This cover closes a drone's motor pod and carries the motor. The datum is the rotor's axis at the housing's rim; x runs outboard, in mm.

- Housing: x -77 to 40, 55 wide up to x -33 and 48 from x -26, all at its widest, 10.5 below the rim. By the rim, draft has taken 0.3 off each side and left the wall 1.9 thick. A 1.5 foam gasket lies on the rim.
- Fixings level with the rim: M3 screws from above at (-65, ±16), from below at (32, ±14).
- Motor on a face 7 above the rim: 54 foot with a 24 bore, four M4 threads at radius 20, 45 degrees off x.
- Circuit board on a thermal pad, its top 4.9 below the rim, to be held down at (-54, ±6.25) and (-21, ±15.5).
- Motor pins at x -36, y 0 and ±12.5, in grommets for a 6 hole and 1.5 panel.
- Vent plug: 5 hole at (-55, 0), 2.5 panel.
- 132 N upward, 5 N m of torque, spray.
- 2,000 a year.

Bosses, posts and a skirt on one thin plate make this a casting, and 2,000 a year carries the die. I use A380 with a 2.5 mm top and a skirt that stiffens it between the screws.

The rim stops 1 mm above the housing. Four bosses reach down that last millimetre and meet the housing's fixings, so the gasket is squeezed by exactly a third and thrust doesn't work on the foam. A lip 2.5 mm deep locates the lid inside the wall. Four 3.5 mm posts press the board down as the lid closes. On top, a raised ring of 23.8 mm centres the motor in its bore.

The top is thinned to 1.5 mm round the pins to suit their grommets. Outside faces have 1.5 degrees of draft, inner ones 3 or 4. All holes are drilled after casting. Powder coat keeps the spray off the outside. The holes, the motor's face and ring and all below the rim are masked, as a coat of 0.08 mm would clog the M3 threads and take up most of the lip's gap of 0.13 mm a side.

The gasket doesn't seal the screws: their holes lie inside it, and the M3 threads at (32, ±14) come out through the top. So the four fixing screws and the motor's four are set in sealant.

CAD program (build123d, mm):

```python
"""Pod lid. Heights run from the arm tube's axis, so the housing's rim lies at z = 30."""

import functools
import math
from build123d import *

UP, DOWN = (Align.CENTER, Align.CENTER, Align.MIN), (Align.CENTER, Align.CENTER, Align.MAX)
FLIP = Rot(180, 0, 0)
CLEAR = {2.5: 2.9, 3: 3.4, 4: 4.5, 5: 5.5}
BOTH = (1, -1)


def polar(r, angle, across=0):
    a = math.radians(angle)
    return (r * math.cos(a) - across * math.sin(a), r * math.sin(a) + across * math.cos(a))


def rounded_outline(points, radius):
    with BuildSketch() as sketch:
        with BuildLine():
            Polyline(*points, close=True)
        make_face()
        fillet(sketch.vertices(), radius)
    return sketch.sketch


def turned(profile):
    """A solid of revolution about z, from (radius, height) points."""
    with BuildPart() as part:
        with BuildSketch(Plane.XZ):
            with BuildLine():
                Polyline(*profile, close=True)
            make_face()
        revolve(axis=Axis.Z)
    return part.part


def bore(d, depth):
    """A plain hole down from each of the current locations."""
    Cylinder(d / 2, depth, align=DOWN, mode=Mode.SUBTRACT)


def boss(d, height, draft):
    """A drafted boss up from each of the current locations, d across at its tip."""
    Cone(d / 2 + height * math.tan(math.radians(draft)), d / 2, height, align=UP)


POD_WALL, POD_DRAFT, POD_INNER_DRAFT = 2.2, 1.5, 3
POD_W = 48
POD_TO = 40
BOX_W, BOX_FROM, BOX_TO, BOX_CORNER = 55, -77, -33, 5
TRAY_Z = 19.5
TRAY_FLOOR = 2
LID_Z = 30
LID_TOP = 37
LID_BEVEL = 3.5
LID_T = 2.5
LID_SCREWS = [(-65, s * 16) for s in BOTH]
LID_SEAT = 33.5
UNDER_SCREWS = [(32, s * 14) for s in BOTH]
LID_GAP = 1
LID_LIP = 2.5
LID_LIP_T = 1.5
LID_PLAY = 0.15
BREATHER_AT = (-55, 0)
BREATHER_HOLE = 5
ESC_T = 1.6
ESC_RISE = 2
TRAY_TOP = TRAY_Z + TRAY_FLOOR
ESC_Z = TRAY_TOP + ESC_RISE
ESC_POSTS, ESC_POST_D = [(x, s * y) for x, y in ((-54, 6.25), (-21, 15.5)) for s in BOTH], 3.5  # the lid presses the board on its thermal pad
PHASE_PADS = [(-36, y) for y in (-12.5, 0, 12.5)]
PHASE_HOLE = 6
PHASE_PANEL = 1.5
PHASE_LIP_D = 9
MOTOR_SCREWS = [polar(20, a) for a in (45, 135, 225, 315)]
PILOT_D, PILOT_H = 23.8, 1.5


def tray_corners(inset):
    box, body = BOX_W / 2 - inset, POD_W / 2 - inset
    side = [(BOX_FROM + inset, box), (BOX_TO - inset / 2, box), (BOX_TO + 7 - inset / 2, body), (POD_TO - inset, body)]
    return [(x, -y) for x, y in side] + side[::-1]


def tray_plan(inset, corner):
    return rounded_outline(tray_corners(inset), corner)


def downward(z):
    return Plane((0, 0, z), x_dir=(1, 0, 0), z_dir=(0, 0, -1))


def narrowed(z):
    """How far the pod's sides have drawn in at the height z, from their widest at TRAY_Z; above that it comes out negative."""
    return (TRAY_Z - z) * math.tan(math.radians(POD_DRAFT))


@functools.cache
def pod_lid_casting():
    rim = LID_Z + LID_GAP
    with BuildPart() as part:
        with BuildSketch(Plane.XY.offset(rim)):
            add(tray_plan(-narrowed(rim), BOX_CORNER))
        extrude(amount=LID_TOP - LID_BEVEL - rim, taper=POD_DRAFT)
        extrude(part.faces().sort_by(Axis.Z)[-1], amount=LID_BEVEL, taper=45)
        with BuildSketch(downward(rim)):
            add(tray_plan(POD_WALL + LID_PLAY / 2, BOX_CORNER - 2))
        extrude(amount=LID_LIP, taper=POD_INNER_DRAFT)
        with BuildSketch(Plane.XY.offset(rim - LID_LIP)):
            add(tray_plan(POD_WALL + LID_PLAY + LID_LIP_T, BOX_CORNER - 3))
        extrude(amount=LID_TOP - LID_T - rim + LID_LIP, taper=POD_INNER_DRAFT + 1, mode=Mode.SUBTRACT)
        with Locations(*(Pos(x, y, LID_TOP - LID_T) * FLIP for x, y in LID_SCREWS + UNDER_SCREWS)):
            boss(9, LID_TOP - LID_T - LID_Z, POD_INNER_DRAFT)
        with Locations(*(Pos(x, y, LID_TOP - LID_T) * FLIP for x, y in ESC_POSTS)):
            boss(ESC_POST_D, LID_TOP - LID_T - ESC_Z - ESC_T, POD_INNER_DRAFT)
        with Locations(*((x, y, LID_TOP - LID_T) for x, y in PHASE_PADS)):
            Cone(PHASE_LIP_D / 2 + 1.5, PHASE_LIP_D / 2 + 1, LID_T - PHASE_PANEL, align=UP, mode=Mode.SUBTRACT)
        with Locations(*((x, y, LID_SEAT) for x, y in LID_SCREWS)):
            Cone(3.1, 3.4, LID_TOP - LID_SEAT, align=UP, mode=Mode.SUBTRACT)
        add(turned([(PILOT_D / 2 - 2.4, LID_TOP), (PILOT_D / 2, LID_TOP), (PILOT_D / 2 - 0.2, LID_TOP + PILOT_H), (PILOT_D / 2 - 2.2, LID_TOP + PILOT_H)]))  # centres the motor
    return part.part


with BuildPart() as part:
    add(pod_lid_casting())
    for d, holes in ((CLEAR[3], LID_SCREWS), (3, UNDER_SCREWS), (CLEAR[4], MOTOR_SCREWS), (PHASE_HOLE, PHASE_PADS), (BREATHER_HOLE, [BREATHER_AT])):
        with Locations(*((x, y, LID_TOP) for x, y in holes)):
            bore(d, LID_TOP - LID_Z)

result = part.part
```
